- Guides a 0.2 kg cover down on to the base of a laboratory vacuum manifold, and locates it at the end of its travel.
- Datum: the base's top face.
- Below it: a blind hole in rigid plastic, 3.98 mm wide and 18 mm deep with a flat floor. The last 0.5 mm is only 3.8 mm wide. The pin must stay in without glue.
- Above it: a blind hole in the cover, 19 mm deep. Two of the four holes narrow from 5.4 to 4.3 mm at 13 mm up.
- The cover must land on the base, never on the pin.
- Load: sideways knocks as the cover is lowered by hand, often tilted.
- Wiped with dilute bleach and 70% ethanol; salt splashes.
- 2,000 a year.

Salt and bleach call for 316 stainless. Bright 4 mm bar already has the right diameter: at full size it is 0.02 mm tight in the base and 0.3 mm loose in the cover's narrow holes. Only the ends need turning.

The length is 36 mm. With 18 mm in the base, 18 mm stands proud and leaves 1 mm below the roof of the cover's hole, so the cover lands on the base.

The top is a full 2 mm radius, which finds the hole when the cover comes down tilted. The full diameter runs to 16 mm above the base, so nearly 3 mm of it sits in the narrow part and locates the cover.

The pressed end starts at 3.4 mm and reaches 4 mm over the first millimetre. That leads it into the plastic without shaving it, and lets it reach the floor through the 3.8 mm end of the hole. A knurl on this end, which is drawn plain, grips the plastic. Bright bar to h9 may be only 3.97 mm, 0.01 mm loose in the hole, and then the knurl alone holds the pin.

The model, in FreeCAD:

```python
"""Guide pin, upright. z = 0 is its pressed end, 18 mm below the base's top face."""

import FreeCAD as App
import Part
from FreeCAD import Vector

PIN_D = 4
PIN_L = 36
PIN_LEAD = 1
PIN_LEAD_DROP = 0.3
length = PIN_L

r = PIN_D / 2
lead = Part.makeCone(r - PIN_LEAD_DROP, r, PIN_LEAD)
shank = Part.makeCylinder(r, length - r - PIN_LEAD, Vector(0, 0, PIN_LEAD))
dome = Part.makeSphere(r, Vector(0, 0, length - r), Vector(0, 0, 1), 0, 90, 360)
pin = shank.multiFuse([lead, dome]).removeSplitter()

result = pin
Part.show(result)
```
